- Pivot for the lever of a hand riveter, which swings 19° at each squeeze.
- Datum: the tool's middle plane. The body's two aluminium walls run from 10.7 to 16 mm on each side, with 7.0 mm holes.
- Between them the lever's two steel walls, each 1.8 mm thick, are centred 9.1 mm from the middle, with 7.05 mm holes.
- A spring coil with an 8.3 mm bore surrounds the pin between the lever's walls.
- Load: 4.9 kN across the pin at full pull, 20,000 times.
- It may stand out up to 4 mm beyond each side of the body.
- It must come out for repair, and goes in from one side.
- Greased; damp sites. 30,000 a year.

The worst load on the pin is bending between lever and body. Each side carries 2,450 N over about 4.2 mm, and a 6.9 mm shank then sees 10,300 / 32.3 = 320 MPa. Shear is only 66 MPa. Hardened 42CrMo4 takes this with room for repeated loading, and its ground surface suits the swinging lever.

The shank has 0.1 mm of play in the body's holes. One end has a headed shoulder, 8.5 mm across and 2 mm high. The other has a groove 6 mm in diameter for a bought DIN 6799 clip, so the pin pushes in from one side and comes out again.

Head and clip stand 32.5 mm apart over the 32 mm body, which leaves 0.25 mm a side. The groove lies outside the body, beyond the bent length, so it does not weaken the pin where it works.

The pin is cold headed, its groove is rolled, and nickel plating keeps off rust.

The part in CadQuery (millimetres):

```python
"""Main pin. Its axis is z, with z = 0 under the head and the shank below; the tool's middle plane lies at z = -16.25."""

import cadquery as cq

PIVOT_D, PIN_PLAY, PIN_HEAD_D, PIN_HEAD_H = 7, 0.1, 8.5, 2
MAIN_HALF = 16
PIN_FLOAT = 0.25
CLIP_GROOVE_D = 6
CLIP_T = 0.7
CLIP_PLAY = 0.05
PIN_TAIL = 2.5


def clip_groove(z):
    """The groove for a DIN 6799 clip that stands on z."""
    return (
        cq.Workplane("XY", origin=(0, 0, z - CLIP_PLAY / 2))
        .circle(10)
        .circle(CLIP_GROOVE_D / 2)
        .extrude(CLIP_T + CLIP_PLAY)
    )


def pin_clip_z(half):
    return -2 * (half + PIN_FLOAT) - CLIP_T


def pivot_pin_profile(half):
    shank, tip, head = (PIVOT_D - PIN_PLAY) / 2, pin_clip_z(half) + CLIP_T - PIN_TAIL, PIN_HEAD_D / 2
    return [(0, tip), (shank - 0.4, tip), (shank, tip + 0.4), (shank, 0), (head, 0), (head, PIN_HEAD_H - 1), (head - 1, PIN_HEAD_H), (0, PIN_HEAD_H)]


half = MAIN_HALF

pin = (
    cq.Workplane("XZ")
    .polyline(pivot_pin_profile(half))
    .close()
    .revolve(360, (0, 0, 0), (0, 1, 0))
    .cut(clip_groove(pin_clip_z(half)))
)

result = pin
```
